Each half of a clamshell bucket grab needs a curved back wall that holds gravel and lets it slide out. Positions are from the half's pivot axis, with the bucket shut: outward, then up.

- Below, it continues a 6.35 mm floor strip that rises outward at 10 degrees. The strip's inner face ends at (99, -466).
- Above, it carries a 12.7 mm thick rim bar, the middle of whose lower edge lies at (424, -214).
- Side plates stand inside it, their outer faces 934 mm apart. Strips 4.76 mm thick lie outside them. All will be cut to the skin's curve and welded to it.
- Load: 1,000 kg of stones and gravel per half, with constant scraping.
- Every extra kilogram comes off what the crane can lift.
- 400 a year.

Scraping wears this wall out long before the load breaks it, so hardness buys more than thickness. I take 4.76 mm wear steel, laser cut and rolled.

One arc of 428 mm outside radius through 57 degrees leaves the floor tangentially and arrives at the rim. There is no corner for wet soil to stick in, and one roll setting makes it. Rolling strains the surface only about 0.6 % (4.76 / 851), which hard plate accepts.

The lowest 7 mm stay straight, so the butt weld to the floor strip joins two flat edges. The inner faces are flush there. The step in thickness lies outside, where the fill does not catch on it.

The width is 946 mm. That covers the side plates and the strips outside them, 943.5 mm together, and leaves just over 1 mm at each end.

CAD program (CadQuery, mm):

```python
"""Skin."""

from math import cos, radians, sin
import cadquery as cq


def polar(r, angle, about=(0, 0)):
    return about[0] + r * cos(radians(angle)), about[1] + r * sin(radians(angle))


PIVOT_X = 104
T_3_16 = 4.76
T_5_8 = 15.88
LIP = (0.2 - PIVOT_X, -516)
FLOOR_ANGLE = 10
SKIN_T, SKIN_W, SKIN_FLAT, SKIN_R, SKIN_SWEEP = T_3_16, 946, 215, 428, 57
FLOOR_END = 208
BLADE_T = T_5_8
BLADE_LAND = 2
RIM_TILT = 90 - FLOOR_ANGLE - SKIN_SWEEP


def floor(along, above=0):
    """A point of the shell, along its floor from the lip, and above the skin's outer face. Blade and skin are flush inside."""
    return polar(above + BLADE_T - BLADE_LAND - SKIN_T, FLOOR_ANGLE + 90, polar(along, FLOOR_ANGLE, LIP))


SKIN_CENTRE = floor(SKIN_FLAT, SKIN_R)


def brim(inward):
    """A point of the shell's upper edge, measured from the skin's outer face."""
    return polar(SKIN_R - inward, -RIM_TILT, SKIN_CENTRE)


def mid_bend(inward):
    """A point halfway round the shell's bend, measured from the skin's outer face."""
    return polar(SKIN_R - inward, -RIM_TILT - SKIN_SWEEP / 2, SKIN_CENTRE)


def band(outer, inner, start_outer, start_inner):
    """A band that follows the skin, between two distances from its outer face."""
    return (
        cq.Workplane("XY")
        .moveTo(*start_outer)
        .lineTo(*floor(SKIN_FLAT, outer))
        .threePointArc(mid_bend(outer), brim(outer))
        .lineTo(*brim(inner))
        .threePointArc(mid_bend(inner), floor(SKIN_FLAT, inner))
        .lineTo(*start_inner)
        .close()
    )


skin = band(0, SKIN_T, floor(FLOOR_END), floor(FLOOR_END, SKIN_T)).extrude(SKIN_W / 2, both=True)

result = skin
```
